- Inner skin of a roof vent's lid. It seals on the frame, lets air through at all times and guides the lifting arm.
- Datum: middle of the opening, x away from the hinge, lid shut.
- Seal: its lip touches 173 mm from the middle, free height z 97.5, to be pressed 2 mm. Deck at z 87 from x 154 outward.
- Outer shell: bosses at (±135, ±135), ends at z 104, 3.5 mm screws. Its inside is at about z 120 over the arm and 197 mm from the middle at z 69.
- Arm: 3 mm thick in plane y 0, tip radius 7 mm, rivet head to y -3. Its 7 mm stud has an 11 mm head between y 6 and 8.2. The stud runs at z 109.1 from x 48 (shut) to x -31 (open).
- Arm forces: up to 68 N up, 73 N down, 120 N along the track at the open end.
- At least 70 cm2 of air, kept clear of rain.
- 40,000 a year, moulded without slides.

ASA, moulded 2.5 mm thick, suits the damp air and matches the shell. Everything opens downward or upward, so the mould needs no slides.

The flat underside lies at z 95.5 and presses the seal 2 mm. Two feet on the deck stop it there.

Six slots 13.5 mm wide give 83 cm2 at their narrow ends. Rims 4 mm high keep water on the panel's back out of them. Spacers on the skirt hold the air gap to the shell.

The arm's tip pushes on a 2.3 mm hood, and the stud pulls on a 3.2 mm rail, with 0.15 mm of play at each. The rail's end is the open stop: 120 N on 7 × 3.2 mm is about 5 MPa. A 13 mm keyhole at x 65 lets the stud's head in, beyond its working travel.

Two long spines and cross ribs carry the arm's force to the feet and the four screws.

The model, in CadQuery:

```python
"""Lid panel."""

from math import atan2, cos, degrees, hypot, radians, sin, sqrt, tan
import cadquery as cq

WALL = 2.5
DRAFT = 1
DECK_Z = 87
HINGE_X = -203
HINGE_Z = 51
LID_ANGLE = 48
LID_HALF = 207
RIM_Z, LID_Z, CROWN_X, CROWN_R = 55, 125, 110, 4000
PANEL_Z, PANEL_HALF, PANEL_RUN = 95.5, 175, 166
SKIRT_HALF, SKIRT_Z, SKIRT_END, REAR_LIP = 187.5, 69, -164, 6  # the permanent ventilation leaves between skirt and shell
SPACERS, SPACER_HALF = (-155, -70, 0, 70, 155), 195.3
VENT_W, VENT_SIDE, VENT_END, VENT_RIM = 13.5, (84, 83), (92, 21, 80), 4
SEAT_HALF, SEAT_Z = 135, 101.5
SLOT_X, SLOT_Y = (-126, 73), (-4, 2)
KEYHOLE_X, KEYHOLE_W, NOTCH_X = 65, 13, -57
BAND_X, BAND_HALF, BAND_T, DIMPLE_X = (-152, 106), 16, 0.5, 90
HOOD_T, RAIL_T, TRACK_PLAY = 2.3, 3.2, 0.15  # the arm's tip pushes on the hood, its stud pulls on the rail
SPINE_HALF, SPINE_Y, RIB_T, WEBS = 170, 13, 1.7, (-120, -80, -42, -20, 5, 30, 52, 74)  # ribs carry the arm's force to feet and screws
FOOT_X = (155, 160)  # the shut lid lands on two feet, with the seal pressed down 2 mm
MODULE = 1.5
TEETH = 20
WORM_PITCH_D = 17.5
PITCH_R = MODULE * TEETH / 2
CENTRES = PITCH_R + WORM_PITCH_D / 2
WORM_X, PIVOT_Z = -80, 72
PIVOT_X = WORM_X - CENTRES
ARM_W = 14
ARM_L = 155
ARM_CRANK = 19
STUD_D = 7
STUD_HEAD_D = 11
ARM_OVER = 8


def corners(half):
    return [(x, y) for x in (-half, half) for y in (-half, half)]


def stud(turn):
    """The stud's place (x, z) from the hinge, with the arm turned past its open position."""
    a = radians(turn)
    return (PIVOT_X - ARM_CRANK * cos(a) - ARM_L * sin(a) - HINGE_X,
            PIVOT_Z - ARM_CRANK * sin(a) + ARM_L * cos(a) - HINGE_Z)


STUD = stud(0)
TRACK_Z = HINGE_Z + STUD[1] * cos(radians(LID_ANGLE)) - STUD[0] * sin(radians(LID_ANGLE))
STUD_FULL = stud(ARM_OVER)
STOP_X = HINGE_X + sqrt(hypot(*STUD_FULL) ** 2 - (TRACK_Z - HINGE_Z) ** 2) - STUD_D / 2
RAIL_Z, HOOD_Z = TRACK_Z - STUD_D / 2 - TRACK_PLAY, TRACK_Z + ARM_W / 2 + TRACK_PLAY


def block(xs, ys, tip, root, draft=0.6):
    """A drafted block that spans xs and ys at the height tip and grows toward root."""
    height = abs(root - tip)
    grow = height * tan(radians(draft))
    plane = cq.Plane(origin=(sum(xs) / 2, sum(ys) / 2, root), xDir=(1, 0, 0), normal=(0, 0, tip - root))
    return (
        cq.Workplane(plane)
        .rect(xs[1] - xs[0] + 2 * grow, ys[1] - ys[0] + 2 * grow)
        .extrude(height, taper=draft)
    )


def posts(places, d, tip, root, draft=0.6):
    """Drafted bosses or cored holes, d across at the height tip."""
    height = abs(root - tip)
    cone = cq.Solid.makeCone(d / 2, d / 2 + height * tan(radians(draft)), height,
                             cq.Vector(0, 0, 0), cq.Vector(0, 0, root - tip))
    return cq.Workplane(origin=(0, 0, tip)).pushPoints(places).eachpoint(lambda loc: cone.moved(loc))


def crown(inset):
    """The ball whose top is the lid's crown, inset from the weather face."""
    return cq.Workplane(origin=(CROWN_X, 0, LID_Z - CROWN_R)).sphere(CROWN_R - inset, direct=(0, 1, 0))


def tray(out):
    """The room under the lid panel as a solid, grown by out."""
    foot, head, height = SKIRT_HALF + 1.15 * out, PANEL_HALF + 0.6 * out, PANEL_Z + out - SKIRT_Z
    return (
        cq.Workplane(origin=(0, 0, SKIRT_Z))
        .sketch()
        .rect(2 * foot, 2 * foot)
        .vertices()
        .fillet(foot - PANEL_RUN)
        .finalize()
        .extrude(height, taper=degrees(atan2(foot - head, height)))
        .faces(">Z")
        .edges()
        .fillet(2 + out)
    )


def vents(z):
    """Six slots: 84 cm2 of permanent ventilation."""
    (side_x, side_y), (end_x, end_y0, end_y1) = VENT_SIDE, VENT_END
    side_vent = [(-side_x, side_y), (side_x, side_y), (side_x + VENT_W, side_y + VENT_W), (-side_x - VENT_W, side_y + VENT_W)]
    end_vent = [(end_x, end_y0), (end_x + VENT_W, end_y0), (end_x + VENT_W, end_y1 + VENT_W), (end_x, end_y1)]
    slots = [side_vent, end_vent, [(x, -y) for x, y in reversed(end_vent)]]
    slots += [[(-x, -y) for x, y in slot] for slot in slots]
    wires = [cq.Wire.makePolygon([cq.Vector(x, y, z) for x, y in slot], close=True) for slot in slots]
    wires = [wire.fillet2D(1, wire.Vertices()) for wire in wires]
    return cq.Workplane(origin=(0, 0, z)).newObject(wires).toPending()


def panel_openings():
    """What opens the lid panel from below, narrowing upward: the arm's slot, the stud's keyhole, a notch and the vents."""
    face = PANEL_Z - BAND_T
    return (
        block(SLOT_X, SLOT_Y, HOOD_Z, face)
        .intersect(crown(WALL + 1 + HOOD_T))
        .union(block((KEYHOLE_X - KEYHOLE_W / 2, KEYHOLE_X + KEYHOLE_W / 2), (0, 9), TRACK_Z, face))
        .union(block((NOTCH_X - 4, NOTCH_X + 4), (-8, 0), PANEL_Z + WALL + 1, face))
        .union(vents(PANEL_Z).extrude(WALL + VENT_RIM, taper=DRAFT))
    )


def track():
    """On the lid panel's back: the hood and rail for the arm, two spines, and ribs across to the four screws."""
    root, crest = PANEL_Z + WALL, HOOD_Z + HOOD_T

    def rib(middle):
        return middle - RIB_T / 2, middle + RIB_T / 2

    # the ribs to the screws slope down toward their ends
    half = SEAT_HALF / 2
    wide = half + (crest - root) * tan(radians(76))
    gable = (
        cq.Workplane("YZ")
        .polyline([(-wide, root), (wide, root), (half, crest), (-half, crest)])
        .close()
        .extrude(LID_HALF, both=True)
    )
    ribs = (
        block(rib(-SEAT_HALF), (-SEAT_HALF, SEAT_HALF), crest, root)
        .union(block(rib(SEAT_HALF), (-SEAT_HALF, SEAT_HALF), crest, root))
        .intersect(gable)
    )
    for y in (-SPINE_Y, SPINE_Y):
        ribs = ribs.union(block((-SPINE_HALF, SPINE_HALF), rib(y), crest, root))
    ribs = ribs.union(block((SLOT_X[0] - HOOD_T, SLOT_X[1] + HOOD_T), (SLOT_Y[0] - HOOD_T, SLOT_Y[1] + RAIL_T), crest, root))
    for x in WEBS:
        ribs = ribs.union(block(rib(x), (-SPINE_Y, 0), crest, root))
        ribs = ribs.union(block(rib(x), (0, SPINE_Y), TRACK_Z - STUD_HEAD_D / 2 - 0.5, root))
    ribs = ribs.intersect(crown(WALL + 1))
    return ribs.cut(block((STOP_X, KEYHOLE_X + KEYHOLE_W / 2 - 1), (SLOT_Y[1] - 0.2, 9), RAIL_Z, LID_Z))  # the stud's way; its end is the open stop


top = PANEL_Z + WALL
panel = tray(WALL)
for angle in (-90, 0, 90):  # spacers keep the air gap to the shell
    for a in SPACERS:
        spacer = block((PANEL_HALF + 8, SPACER_HALF), (a - 1, a + 1), SKIRT_Z + 5, SKIRT_Z, 3)
        panel = panel.union(spacer.rotate((0, 0, 0), (0, 0, 1), angle))
panel = panel.cut(tray(0))
panel = panel.cut(block((-LID_HALF, SKIRT_END), (-LID_HALF, LID_HALF), PANEL_Z - REAR_LIP, RIM_Z, 3))
# rims keep water out of the vents; it runs off over the skirt
panel = panel.union(vents(top).offset2D(1.6).extrude(VENT_RIM, taper=DRAFT))
panel = panel.union(block(BAND_X, (-BAND_HALF, BAND_HALF), PANEL_Z - BAND_T, PANEL_Z, 30))  # low band along the slot
panel = panel.cut(posts([(DIMPLE_X, 0)], 5, PANEL_Z + BAND_T, PANEL_Z - BAND_T, 30))
panel = panel.union(track())
panel = panel.cut(panel_openings())
for y in (-SPINE_Y, SPINE_Y):
    panel = panel.union(block(FOOT_X, (y - 1, y + 1), DECK_Z, PANEL_Z))
panel = panel.union(posts(corners(SEAT_HALF), 15, SEAT_Z + WALL, top, 10))
panel = panel.cut(posts(corners(SEAT_HALF), 11, SEAT_Z, PANEL_Z, 10))
panel = panel.cut(posts(corners(SEAT_HALF), 4, SEAT_Z + WALL, SEAT_Z))

result = panel
```
